Suction in a robot cleaner is lost wherever air slips in between its blower and the duct above. This seal closes that joint.

- The blower's inlet collar is 37 mm across and rises 5 mm from a flat shoulder, the datum.
- The duct's flat underside lies 1.5 mm above the shoulder. The collar enters it through a 37.6 mm hole.
- The duct's underside is flat out to a radius of 23.3 mm.
- Pressure difference: 1.5 kPa.
- The blower stands on rubber washers and trembles at 15,000 rpm; the duct is screwed to the chassis. Little of that shaking may pass.
- Filtered, dry air.
- One per robot, 60,000 a year.

Closed-cell foam suits a joint whose sides move against each other: it seals at low pressure and passes on little vibration. Solid rubber would need more force and tie the blower to the duct. The shape is flat, so it is die-cut from sheet.

The ring is 2.2 mm thick and is squeezed to 1.5 mm, by about a third. That takes up tolerances in the height of blower and duct. Its 37.2 mm bore slips over the collar, which centres it without glue. The outside is 46 mm, just inside the duct's flat, and leaves a sealing band of 4.2 mm round the duct's hole.

The part in build123d (millimetres):

```python
"""Blower seal."""

from build123d import *

DRAFT = 0.6
COLLAR_R = 18.5


def disc(r, *centres):
    with BuildSketch() as sketch:
        with Locations(*(centres or [(0, 0)])):
            Circle(r)
    return sketch.sketch


def prism(profile, z0, z1, angle=DRAFT, on=Plane.XY):
    """The profile extruded from z0 to z1. Walls over 3 mm high lean in by the draft angle on the way, or out if it is negative."""
    way, bodies = Vector(0, 0, z1 - z0), []
    for face in profile.faces():
        body = Solid.extrude(face.moved(Pos(0, 0, z0)), way)
        if angle and way.length > 3:
            body = body.draft([f for f in body.faces() if abs(f.normal_at().Z) < 0.01], Plane((0, 0, z0), z_dir=way), angle)
        bodies.append(body.moved(on.location))
    return bodies[0] if len(bodies) == 1 else Part(bodies)


def pad(profile, z0, z1, angle=DRAFT, on=Plane.XY):
    add(prism(profile, z0, z1, angle, on))


with BuildPart() as seal:
    pad(disc(COLLAR_R + 4.5) - disc(COLLAR_R + 0.1), 0, 2.2)

result = seal.part
```
